- Body of a small double-acting water pump. Datum: centre of its underside; z up, y along the hose line.
- Piston: 11.99 mm, 36 mm long, travelling between z = 7 and z = 59. It also controls two 4 mm ports, which must open at z = 33 on +y and -y.
- Base: flat iron. Two M3 screws enter from below at y = ±12, reaching 3.7 mm in.
- Cover: joint at z = 65, 31 mm across, with an 11.96 mm spigot. Two M4 screws at y = ±12 reach 5.7 mm below the joint.
- Hoses: 7 mm bore, pushed on by hand with up to 100 N.
- Pressure 0.5 bar, fresh water.
- Room: 17 mm toward +x, where a column stands.
- 300 a year; a pattern is affordable, a die is not.

Foot, flange and hose ends in one piece leave no joints to leak, so I sand cast it in CC754S brass. The mould parts through the hose ends, and foot and flange have 3 degrees of draft. Sand can't form the barbs' 0.35 mm steps, and the mould's seam would leak under a hose, so the hose ends are cast as plain, thicker stubs and the barbs turned from them. The outside is nickel plated, the bore left bare.

The barrel is 17 mm across, a 2.5 mm wall round the bore. The bore is reamed to 12 H7 and 59.5 mm deep from the top. That leaves 1.5 mm below the piston and a closed bottom that needs no seal. The ports are drilled first, so the reamer clears their burrs.

Barbs of 8.8 mm stretch a 7 mm hose; their 7.6 mm tips let it start. They reach 31 mm from the axis. A 100 N push at 33 mm height tips the body about the end of its 33 mm foot and puts 3300/28.5 = 116 N on the far M3 screw, which is modest. The 7.5 mm foot has room for blind threads, and the 6 mm flange is tapped through.

CAD program (build123d, mm):

```python
"""Cylinder."""

from math import radians, tan
from build123d import *

ON_FLOOR = (Align.CENTER, Align.CENTER, Align.MIN)
M3, M4, GLAND_M = 3, 4, 11  # ISO 261 threads; M11 x 1 is for a gland in the cover, not for this part
PITCH = {M3: 0.5, M4: 0.7, GLAND_M: 1}
CORE = {d: round(d - pitch, 1) for d, pitch in PITCH.items()}  # tap drills
REAM, REAM_SHORT = 0.2, 0.7  # a reamer's stock, and how far it stops short of the drill
TAP_LEAD, TAP_SHORT, SCREW_SPARE = 3, 1.5, 0.3  # a tap's lead and how far it stops short of the drill, in pitches; full thread beyond a screw's tip
END = 0.5
BASE_T = 4.5
CYL_D = 17
CYL_H = 65
FOOT, FOOT_T, FOOT_FILLET, FOOT_EDGE = (11.5, 16.5, 7.5), 7.5, 1.8, 0.8  # ovals: half width, half length, end radius
FLANGE, FLANGE_T, FLANGE_DRAFT = (10.7, 15.5, 7), 6, 3
SCREW_Y = 12
FOOT_SCREW_L, FOOT_SINK = 8, 0.2
FOOT_TAP = FOOT_SCREW_L + FOOT_SINK - BASE_T + SCREW_SPARE + TAP_LEAD * PITCH[M3]
FOOT_DRILL = FOOT_TAP + TAP_SHORT * PITCH[M3]
BORE, BORE_L = 12, 59.5
PORT_D, PORT_Z = 4, 33
BARB_L, BARB_ROOT_D, BARB_D, BARB_TIP_D, BARB_STEP, BARB_PITCH, BARBS = 31, 9.6, 8.8, 7.6, 0.35, 4.5, 3  # for hose of 7 bore
BARB_FILLET, BARB_BACK = 1.5, 1
MARK_D, MARK_Y = 1.5, -16.1  # witness line across flange and cover: milled, and wider than a scribed one
PUMP_SCREWS = [(0, -SCREW_Y), (0, SCREW_Y)]


def half_section(*points, chamfers=(), fillets=()):
    """Half a turned piece from (radius, z) points; chamfers and fillets are (number of a point, size)."""
    with BuildSketch() as half:
        Polygon(*points, align=None)
        for treat, corners in ((chamfer, chamfers), (fillet, fillets)):
            for i, size in corners:
                treat(half.vertices().sort_by_distance(points[i])[0], size)
    return Plane.XZ * half.sketch


def oval(half_w, half_l, end_r):
    side_r = ((half_l - end_r) ** 2 + half_w ** 2 - end_r ** 2) / (2 * (half_w - end_r))
    with BuildSketch() as shape:
        with Locations(Pos(side_r - half_w, 0)):
            Circle(side_r)
        with Locations(Pos(half_w - side_r, 0) * Rot(Z=180)):
            Circle(side_r, mode=Mode.INTERSECT)
        fillet(shape.vertices().filter_by(lambda v: abs(v.Y) > half_w), end_r)
    return shape.sketch


def blind_hole(d, depth, drill_d, drill_depth, point=140):
    """Tapped or reamed down from z = 0, over a deeper drilled hole with its point."""
    with BuildPart() as hole:
        revolve(half_section((0, 0), (d / 2, 0), (d / 2, -depth), (drill_d / 2, -depth), (drill_d / 2, -drill_depth),
                             (0, -drill_depth - drill_d / 2 * tan(radians(90 - point / 2)))))
    return hole.part


def reamed_hole(d, depth):
    return blind_hole(d, depth, d - REAM, depth + REAM_SHORT)


def barb_outline():
    """(radius, distance from the cylinder's axis), from the tip inward."""
    points = [(BARB_TIP_D / 2 - END, BARB_L), (BARB_TIP_D / 2, BARB_L - END)]
    for i in range(1, BARBS):
        points += [(BARB_D / 2, BARB_L - i * BARB_PITCH + BARB_BACK), (BARB_D / 2 - BARB_STEP, BARB_L - i * BARB_PITCH)]
    return points + [(BARB_ROOT_D / 2, BARB_L - BARBS * BARB_PITCH)]


def cylinder_casting(barb, stock=0):
    """Barrel, foot, flange and barbs: the half on one side of the parting, mirrored."""
    lean = tan(radians(FLANGE_DRAFT))
    with BuildPart() as flange:
        extrude(Plane.XY.offset(CYL_H + stock) * oval(*FLANGE), -2 * FLANGE_T)
        split(bisect_by=Plane((0, 0, CYL_H - FLANGE_T), z_dir=(-lean, 0, 1)))
    with BuildPart() as body:
        extrude(Plane.XY.offset(-stock) * oval(*FOOT), 2 * FOOT_T)
        split(bisect_by=Plane((0, 0, FOOT_T), z_dir=(lean, 0, 1)), keep=Keep.BOTTOM)
        fillet(body.faces().sort_by(Axis.Z)[-1].edges(), FOOT_EDGE)
        Cylinder(CYL_D / 2, CYL_H, rotation=(0, 0, 180), align=ON_FLOOR)
        fillet(body.edges(Select.NEW).filter_by(GeomType.ELLIPSE), FOOT_FILLET)
        add(flange.part)
        for side in (1, -1):
            stub = Pos(Z=PORT_Z) * Rot(X=90 * side) * Rot(Z=180) * half_section((0, 0), (0, barb[0][1]), *barb, (barb[-1][0], 0))
            revolve(stub, Axis((0, 0, PORT_Z), (0, 1, 0)))
            fillet(body.edges(Select.NEW).filter_by(GeomType.BSPLINE), BARB_FILLET)
        split(bisect_by=Plane.YZ)
        mirror(about=Plane.YZ)
    return body.part


with BuildPart() as cylinder:
    add(cylinder_casting(barb_outline()))
    with Locations((0, 0, CYL_H)):
        add(reamed_hole(BORE, BORE_L), mode=Mode.SUBTRACT)
        with Locations(*PUMP_SCREWS):
            Hole(M4 / 2, FLANGE_T)
        with Locations((0, MARK_Y)):
            Hole(MARK_D / 2, FLANGE_T)
    with Locations(Rot(X=180)), Locations(*PUMP_SCREWS):
        add(blind_hole(M3, FOOT_TAP, CORE[M3], FOOT_DRILL, 180), mode=Mode.SUBTRACT)
    with Locations((0, 0, PORT_Z)):
        Cylinder(PORT_D / 2, 2 * BARB_L, rotation=(90, 0, 0), mode=Mode.SUBTRACT)

result = cylinder.part
```
